This part carries a servo motor's rotor and drives a gearbox with up to 43.5 N m, at up to 4,500 rpm, under a belt pull of 1,000 N. All places are in mm behind the flange face. A friction hub needs 24 k6 from -50 to 0, with an M8 centre thread; the pull acts at -25. An oil seal for a 30 h11 track fills 2.5 to 9.5. Ball bearings sit at 15 to 31 (bore 30) and 228 to 243 (bore 25), the rear one locating. The rotor core, bore 36, fills 50 to 180 and is pushed on from the rear; its sheets have a tab 7.9 wide and 2.3 high. A resolver rotor, bore 12.7 with a 3 mm key in line with that tab, fills 249 to 273. A circuit board stands at 289. Make 5,000 a year.

Torque and belt pull meet at the root of the 24 mm end: 18 MPa of bending and 16 MPa of shear, 33 MPa together. C45 bar carries that easily, and its seal track can be hardened. The shaft is turned, then ground on its seats.

Core, rear bearing and resolver come on from the rear, so diameters fall that way from a 42 mm collar, which stops the core at 50 mm. The core seat is 36.05 mm for a press fit, with a circlip groove behind it. The 8 mm keyway is 2.5 mm deep, and its floor meets the surface of the 31 mm neck, so the tabs slide straight in.

The seal track is 29.9 mm, within h11. The front bearing passes it without scoring it, then climbs a short cone to its 30.01 mm seat.

The rear bearing is held between a shoulder and a circlip groove. An M12 × 1 thread goes through the resolver's bore and ends at 285.5 mm, 3.5 mm before the board.

The part in build123d (millimetres):

```python
"""Shaft."""

from functools import cache
from math import radians, tan
from build123d import *

HUB_FACE = 2
LEAD_IN = 0.5
SHEET_T, SHEETS, STACK_START = 0.5, 240, 55
STACK_L = SHEET_T * SHEETS
STACK_END = STACK_START + STACK_L
CORE_BORE = 36
KEY_W = 8
KEY_DEPTH = 2.5
END_PLATE_T = 5
FRONT_BEARING, FRONT_BEARING_AT = (30, 62, 16), 15
REAR_BEARING, REAR_BEARING_AT = (25, 52, 15), 228
FRONT_BEARING_END, REAR_BEARING_END = FRONT_BEARING_AT + FRONT_BEARING[2], REAR_BEARING_AT + REAR_BEARING[2]
K5, H7, P9 = 0.01, 0.02, -0.02  # middle of the tolerance of shaft seats, of housing seats and of a tight keyway
SEAL_W = 7
SEAL_END = HUB_FACE + 0.5 + SEAL_W
TRACK_D, TRACK_END, TRACK_CONE = 29.9, SEAL_END + 3, 1  # the lip's track, 30 h11 to DIN 3760, plunge-ground; the front bearing passes it without touching
SHAFT_CLIP = (23.9, 1.2, 3, 1.3)  # DIN 471 25
CORE_CLIP = (33, 1.5, 3.9, 1.6)  # DIN 471 35
CORE_CLIP_PLAY = 0.3  # the stack is trimmed to length by whole sheets
CORE_CLIP_AT = STACK_END + END_PLATE_T + CORE_CLIP_PLAY
RESOLVER_BORE = 12.7
RESOLVER_AT = 249
RESOLVER_L = 24
RESOLVER_END = RESOLVER_AT + RESOLVER_L
NUT_THREAD = 12
NUT_PITCH = 1
RESOLVER_KEY_W, RESOLVER_KEY_L, RESOLVER_KEY_DEPTH, RESOLVER_KEY_AT = 3, 12, 1.8, RESOLVER_AT + 11  # DIN 6885 A, in line with the core's keyway
SHAFT_END_D, SHAFT_END_L, SHAFT_ROOT_R = 24, 50, 1
CENTRE_THREAD, CENTRE_DEPTH, CENTRE_CONE_D = 8, 19, 11
SHOULDER_D, COLLAR_D, COLLAR_L, NECK_D, RESOLVER_SHOULDER_D = 36, 42, 7, 31, 20
CORE_PRESS, CORE_LEAD_IN, CLIP_LAND_D, CLIP_LAND_END, TAIL_END, TAIL_CENTRE_D = 0.05, 1.5, 35, CORE_CLIP_AT + 6, 285.5, 5
RELIEF_W, RELIEF_DEPTH = 2, 0.3
COLLAR_END = STACK_START - END_PLATE_T
PITCH = {3: 0.5, 4: 0.7, 5: 0.8, 8: 1.25}


def slope(length, angle):
    return length * tan(radians(angle))


def shape(corners, plane=Plane.XY):
    """A sketch through corners (x, y), or (x, y, radius) where they are rounded."""
    area = sum(a[0] * b[1] - b[0] * a[1] for a, b in zip(corners, [*corners[1:], corners[0]]))
    with BuildSketch(plane) as sketch:
        Polygon(*[corner[:2] for corner in corners][::1 if area > 0 else -1], align=None)
        for x, y, radius in (corner for corner in corners if len(corner) == 3):
            fillet(sketch.vertices().sort_by_distance((x, y, 0))[0], radius)
    return sketch.sketch


def section(corners):
    """The half section of a round piece through corners (radius, z)."""
    return shape(corners, Plane.XZ)


def ring(bore, outside, start, end):
    return section([(bore / 2, start), (outside / 2, start), (outside / 2, end), (bore / 2, end)])


def drill_depth(thread, depth):
    return depth + 3 * PITCH[thread]


def tapped_hole(thread, depth):
    """The half section of a blind tapped hole that goes down from z = 0."""
    core, bottom = (thread - PITCH[thread]) / 2, drill_depth(thread, depth)
    return section([(0, 0), (thread / 2, 0), (thread / 2, -depth), (core, -depth), (core, -bottom), (0, -bottom - slope(core, 20))])


@cache
def tap(thread, depth):
    with BuildPart() as hole:
        revolve(tapped_hole(thread, depth), Axis.Z)
    return hole.part


FRONT_SEAT_D, REAR_SEAT_D, CORE_SEAT_D = FRONT_BEARING[0] + K5, REAR_BEARING[0] + K5, CORE_BORE + CORE_PRESS
OUTPUT_D, RESOLVER_SEAT_D = SHAFT_END_D + K5, RESOLVER_BORE - 2 * H7
CLIP_SHOULDER_END = RESOLVER_AT - 2
TRACK_RUN_OUT = [(TRACK_D / 2, TRACK_END), (FRONT_SEAT_D / 2, TRACK_END + TRACK_CONE)]
SHAFT_FRONT = [(OUTPUT_D / 2 - 1, -SHAFT_END_L), (OUTPUT_D / 2, 1 - SHAFT_END_L), (OUTPUT_D / 2, 0, SHAFT_ROOT_R), (TRACK_D / 2 - 0.6, 0), (TRACK_D / 2, 1.6), *TRACK_RUN_OUT, (FRONT_SEAT_D / 2, FRONT_BEARING_END),
               (SHOULDER_D / 2 - LEAD_IN, FRONT_BEARING_END), (SHOULDER_D / 2, FRONT_BEARING_END + LEAD_IN), (SHOULDER_D / 2, COLLAR_END - COLLAR_L - 3), (COLLAR_D / 2, COLLAR_END - COLLAR_L)]
SHAFT_REAR = [(NUT_THREAD / 2 - 0.7, TAIL_END), (NUT_THREAD / 2, TAIL_END - 0.7), (NUT_THREAD / 2, RESOLVER_END - 0.5), (RESOLVER_SEAT_D / 2, RESOLVER_END - 1.2), (RESOLVER_SEAT_D / 2, RESOLVER_AT),
              (RESOLVER_SHOULDER_D / 2, RESOLVER_AT), (RESOLVER_SHOULDER_D / 2, CLIP_SHOULDER_END), (REAR_SEAT_D / 2 - LEAD_IN, CLIP_SHOULDER_END), (REAR_SEAT_D / 2, CLIP_SHOULDER_END - 1), (REAR_SEAT_D / 2, REAR_BEARING_AT),
              (NECK_D / 2 - LEAD_IN, REAR_BEARING_AT), (NECK_D / 2, REAR_BEARING_AT - LEAD_IN), (NECK_D / 2, CLIP_LAND_END), (CLIP_LAND_D / 2 - LEAD_IN, CLIP_LAND_END), (CLIP_LAND_D / 2, CLIP_LAND_END - 1),
              (CLIP_LAND_D / 2, CORE_CLIP_AT), (CORE_SEAT_D / 2, CORE_CLIP_AT - CORE_LEAD_IN), (CORE_SEAT_D / 2, COLLAR_END), (COLLAR_D / 2 - LEAD_IN, COLLAR_END), (COLLAR_D / 2, COLLAR_END - LEAD_IN)]
FRONT_GROOVES = [(FRONT_BEARING[0] - 2 * RELIEF_DEPTH, FRONT_BEARING_END - RELIEF_W, FRONT_BEARING_END)]
REAR_GROOVES = [(CORE_BORE - 2 * RELIEF_DEPTH, COLLAR_END, COLLAR_END + 1.2), (CORE_CLIP[0], CORE_CLIP_AT, CORE_CLIP_AT + CORE_CLIP[3]),
                (REAR_BEARING[0] - 2 * RELIEF_DEPTH, REAR_BEARING_AT, REAR_BEARING_AT + RELIEF_W), (SHAFT_CLIP[0], REAR_BEARING_END, REAR_BEARING_END + SHAFT_CLIP[3]),
                (NUT_THREAD - 1.5 * NUT_PITCH, RESOLVER_END - 2.5, RESOLVER_END - 0.5)]
KEYWAY = (STACK_START - 0.5, CLIP_LAND_END)
RESOLVER_KEY = Plane((RESOLVER_SEAT_D / 2 - RESOLVER_KEY_DEPTH, 0, RESOLVER_KEY_AT), x_dir=(0, 0, 1), z_dir=(1, 0, 0))

tip = -SHAFT_END_L
with BuildPart() as shaft:
    revolve(section([(0, tip), *SHAFT_FRONT, *reversed(SHAFT_REAR), (0, TAIL_END)]), Axis.Z)
    for root, start, end in FRONT_GROOVES + REAR_GROOVES:
        revolve(ring(root, root + 3, start, end), Axis.Z, mode=Mode.SUBTRACT)
    with Locations(Location((0, 0, tip), (180, 0, 0))):
        add(tap(CENTRE_THREAD, CENTRE_DEPTH), mode=Mode.SUBTRACT)
    revolve(section([(0, tip), (CENTRE_CONE_D / 2, tip), (0, tip + slope(CENTRE_CONE_D / 2, 60))]), Axis.Z, mode=Mode.SUBTRACT)
    revolve(section([(0, TAIL_END), (TAIL_CENTRE_D / 2, TAIL_END), (0, TAIL_END - slope(TAIL_CENTRE_D / 2, 60))]), Axis.Z, mode=Mode.SUBTRACT)
    with BuildSketch(Plane.YZ.offset(CORE_BORE / 2 - KEY_DEPTH)), Locations((0, sum(KEYWAY) / 2)):
        SlotCenterToCenter(KEYWAY[1] - KEYWAY[0], KEY_W, rotation=90)
    extrude(amount=KEY_DEPTH + 1, mode=Mode.SUBTRACT)
    with BuildSketch(RESOLVER_KEY):
        SlotOverall(RESOLVER_KEY_L, RESOLVER_KEY_W + P9)
    extrude(amount=RESOLVER_KEY_W, mode=Mode.SUBTRACT)

result = shaft.part
```
